A diffusion pump's jets are a column of aluminium tubes and rings that one central member clamps together. The column is taken apart for cleaning.

1. Heights count from the column's foot.
2. At the bottom an aluminium plate, fixed in the lowest tube, lies from 55 to 59 mm and has an 8.2 mm hole. The member is fixed there permanently.
3. At the top a nut bears on the column at 589.2 mm. It has 15 mm of M8 thread and is tightened by finger, to about 200 N.
4. The top ring and cap have 8.2 mm holes.
5. The column runs at about 250 °C in silicone oil vapour and is assembled at 20 °C. The clamping must hold in both states.
6. 200 a year.

The hard requirement is to stay tight from 20 to 250 °C, and it decides the material. Between plate and nut lie 534 mm of aluminium column. A stainless rod would grow about 534 x 6e-6 x 230 = 0.7 mm less and strain the joints. A rod of 6061 aluminium grows with the column, so the finger-tight clamp stays much as it was set.

It is 8 mm bar, sawn to 544.2 mm. It starts at the plate's underside, where it can be welded, and ends 10 mm above the column's top, so the nut has 10 mm of engagement.

The M8 thread is 16 mm long. It begins 6 mm below the nut's seat, so the nut always reaches the column before it runs out of thread. The load is light: 200 N on 36.6 mm² is 5.5 MPa, which leaves room for the alloy's loss of strength when hot.

CAD program (FreeCAD, mm):

```python
"""Tie rod. z = 0 is its lower end, at the plate's underside, 55 mm above the column's foot."""

import FreeCAD as App
import Part
from FreeCAD import Vector

ROD_D = 8
ROD_IN = 10
TOP = (32, 577, ROD_D, 1.3, 25, 7, 7, 19.4)
HUB_TOP = 11
SPUN_T = 1.2
CROWN = HUB_TOP + SPUN_T
STACK_H = TOP[1] + CROWN
SPLASH_Z = 55
ROD_L = STACK_H + ROD_IN - SPLASH_Z


def rod(d, z0, z1):
    return Part.makeCylinder(d / 2, abs(z1 - z0), Vector(0, 0, min(z0, z1)))


d = ROD_D
hole = 0
length = ROD_L

part = rod(d, 0, length)
if hole:
    part = part.cut(rod(hole, 0, length))

result = part
Part.show(result)
```
